A 1.9 kg pan-tilt camera hangs in front of a field robot's top beam. This piece joins the camera's mounting plate to the beam. The datum is the middle of the beam's front face, which is 120 mm high.

- Weld to that face, around a cable bush 33 mm in diameter that stands 3 mm proud.
- Carry a round plate, 160 mm in diameter, level with the beam's underside and centred 100 mm forward.
- Leave the plate's three M6 screws free from above: two at 69 mm forward and 54 mm to each side, one at 162 mm forward on the centreline. Their heads are 10 mm wide.
- Lead the camera cable forward from the bush under cover; a 3 mm plate closes the front end.
- Withstand shocks of 5 g, outdoors.
- 2 needed a year.

Shock load is only 1.9 × 9.81 × 5 = 93 N, so access and cable room settle the shape. A length of 120 × 80 × 3 S355 tube, sawn square at both ends, does the whole job with one drilled hole, a drain.

Its 120 mm height equals the beam's, which puts its underside level with the beam for the round plate. Its 80 mm width surrounds the 33 mm bush. It also ends 40 mm from the centreline, while the side screws' heads begin at 49 mm, so a key still reaches them. A tube 120 mm wide would cover them.

The length is 115 mm. That supports the plate 15 mm past the camera's centre and stops well short of the front screw at 162 mm. The hollow carries the cable to the front plate. The grommet there has an 8 mm bore round a 6 mm cable, so rain can get in. Undrilled, the tube would hold it 47 mm deep before it ran off through the bush's 20 mm bore into the beam. A 6 mm drain hole therefore goes through the underside, on the centreline and 12 mm forward of the beam; the round plate only begins at 20 mm.

CAD program (FreeCAD, mm):

```python
"""Dome stub. The origin is the middle of the beam's front face; z runs forward and x up."""

import FreeCAD as App
import Part
from FreeCAD import Vector

WALL = 3
DEEP = 120
BROAD = 80
LENGTH = 115
DRAIN, DRAIN_Z = 6, 12  # between the beam and the round plate


def rounded_bar(w, h, radius, length):
    """A solid bar along z, centred on the axis, with its long edges rounded."""
    bar = Part.makeBox(w, h, length, Vector(-w / 2, -h / 2, 0))
    return bar.makeFillet(radius, [e for e in bar.Edges if e.BoundBox.ZLength > length / 2])


outside = rounded_bar(DEEP, BROAD, 2 * WALL, LENGTH)
inside = rounded_bar(DEEP - 2 * WALL, BROAD - 2 * WALL, WALL, LENGTH)
stub = outside.cut(inside)

# drain, through the underside only
drain = Part.makeCylinder(DRAIN / 2, 4 * WALL, Vector(-DEEP / 2 - 2 * WALL, 0, DRAIN_Z), Vector(1, 0, 0))

result = stub.cut(drain)
Part.show(result)
```
